This is the load deck of a small indoor robot base. Datum: the robot's centre, x toward the control panel.

- Lies flush in a hexagonal rebate, 319.6 across flats (one flat faces +x), corners R11.3, 3.04 deep. The ledge under it starts at 313 across flats.
- M4 threads below: radius 176 at 90, 150, 210 and 270°; (97.4, ±109.7); and (0, ±6) on a central column.
- A control panel fills the rest of the rebate. The seam's centreline follows x = 103 to y = ±112.7, goes to (93.6, ±118.1), then runs out square to the ±60° flats, with R5 bends.
- Four rubber cable grommets, pushed in from the edge: groove root 20 across, centred at (26.3, ±165.5) and (-130.2, ±105.5).
- A controller board bolts on top with M3 screws at 56 x 54, centred at (16, -108), with no access from below.
- Carries 196 N, in the worst case at the seam.
- 200 a year, indoors.

The plate is flat and every feature goes straight through, so I laser cut it from 5052-H32 sheet and anodise it. At 200 a year a blanking tool wouldn't pay. The thickness is 3.04 mm, to finish flush.

The seam edge is the weak place, with 219 mm between its screws. If a strip 100 mm wide takes the whole 196 N at mid-span, it has 196 x 219 / 4 / 154 = 70 MPa and sags about 2.6 mm. That is elastic, and the two centre screws hold the plate to its column elsewhere.

The outline is 319 across flats, which leaves 0.3 mm a side in the rebate, and the seam edge stands 0.15 mm back from the centreline. The eight screw holes are 4.5 mm, to take up small errors in the threads' places. The board's four holes are tapped M3 in the plate itself, six threads deep, so no nuts are needed underneath. The grommet notches are 20 mm wide and open to the edge, so a grommet slides in from the side.

CAD program (FreeCAD, mm):

```python
"""Deck plate."""

import math
import FreeCAD as App
import Part
from FreeCAD import Vector

RIM_AF = 325
PLATE_T = 3.04
PLATE_AF, PLATE_R, PLATE_GAP = 319, 11, 0.3
CORNER_SCREW_R = 176
SEAM_X, SEAM_R = 103, 5
SEAM_SCREWS, SEAM_OFFSET, SEAM_EAR = (143.7, 154.5), 29.5, 7.5  # from the centre toward the ±60° flats, aside from that line, and from the screws back to the seam's end
CENTRE_SCREW_Y = 6
M4_CLEAR = 4.5
GROMMET_NOTCH = 20
GROMMET_INSET = 3
PLATE_GROMMETS = ((60, 60), (120, 60), (-120, -60), (-60, -60))  # face, and distance along it
ACCESSORY_AT, ACCESSORY_PITCH = (16, -108), (56, 54)  # four M3 holes for the development board


def polar(angle, out, aside=0):
    """A place in plan: so far out toward that angle, and so far to its left."""
    c, s = math.cos(math.radians(angle)), math.sin(math.radians(angle))
    return (out * c - aside * s, out * s + aside * c)


def grid(pitch, at=(0, 0)):
    return [(at[0] + i * pitch[0] / 2, at[1] + j * pitch[1] / 2) for i in (-1, 1) for j in (-1, 1)]


CORNER_SCREWS = [polar(30 + 60 * k, CORNER_SCREW_R) for k in range(6)]
PLATE_SEAM_SCREWS = [polar(60 * side, SEAM_SCREWS[0], -side * SEAM_OFFSET) for side in (-1, 1)]
CENTRE_SCREWS = [(0, -CENTRE_SCREW_Y), (0, CENTRE_SCREW_Y)]
PLATE_SCREWS = [p for p in CORNER_SCREWS if p[0] < SEAM_X] + PLATE_SEAM_SCREWS + CENTRE_SCREWS
GROMMET_AT = PLATE_AF / 2 - GROMMET_INSET


def prism(points):
    corners = [Vector(x, y, 0) for x, y in points]
    outline = Part.makePolygon(corners + corners[:1])
    return Part.Face(outline).extrude(Vector(0, 0, PLATE_T))


def upright_edges(shape):
    return [e for e in shape.Edges if abs(e.CenterOfMass.z - PLATE_T / 2) < 0.001]


def hexagon(across, corner):
    radius = across / 2 / math.cos(math.radians(30))
    outline = prism([polar(30 + 60 * k, radius) for k in range(6)])
    return outline.makeFillet(corner, upright_edges(outline))


def panel_side(gap):
    """The plan on the panel's side of the seam, which bends between the two screws at each end."""
    level = sum(SEAM_SCREWS) / 2 - gap
    knee = (SEAM_X - gap, (level - (SEAM_X - gap) / 2) / math.sin(math.radians(60)))
    half = [knee, polar(60, level, SEAM_EAR - SEAM_OFFSET + gap), polar(60, RIM_AF, SEAM_EAR - SEAM_OFFSET + gap)]
    side = prism([(x, -y) for x, y in half[::-1]] + half + [(RIM_AF, 0)])
    x, y = half[1]
    bends = [e for e in upright_edges(side)
             if abs(e.CenterOfMass.x - x) < 0.01 and abs(abs(e.CenterOfMass.y) - y) < 0.01]
    return side.makeFillet(SEAM_R - gap, bends)


def grommet_notch():
    r = GROMMET_NOTCH / 2
    arc = Part.Arc(Vector(0, r, 0), Vector(-r, 0, 0), Vector(0, -r, 0)).toShape()
    sides = Part.makePolygon([Vector(0, -r, 0), Vector(GROMMET_NOTCH, -r, 0), Vector(GROMMET_NOTCH, r, 0), Vector(0, r, 0)])
    notch = Part.Wire([arc] + sides.Edges)
    return Part.Face(notch).extrude(Vector(0, 0, PLATE_T))


def grommet_place(face, along):
    turn = App.Rotation(Vector(0, 0, 1), face)
    return App.Placement(turn.multVec(Vector(GROMMET_AT, along, 0)), turn)


def hole(diameter, at):
    return Part.makeCylinder(diameter / 2, PLATE_T, Vector(at[0], at[1], 0))


plate = hexagon(PLATE_AF, PLATE_R)
plate = plate.cut(panel_side(PLATE_GAP / 2))
for where in PLATE_GROMMETS:
    plate = plate.cut(grommet_notch().transformed(grommet_place(*where).toMatrix()))
for at in PLATE_SCREWS:
    plate = plate.cut(hole(M4_CLEAR, at))
for at in grid(ACCESSORY_PITCH, ACCESSORY_AT):
    plate = plate.cut(hole(3, at))  # M3

result = plate
Part.show(result)
```
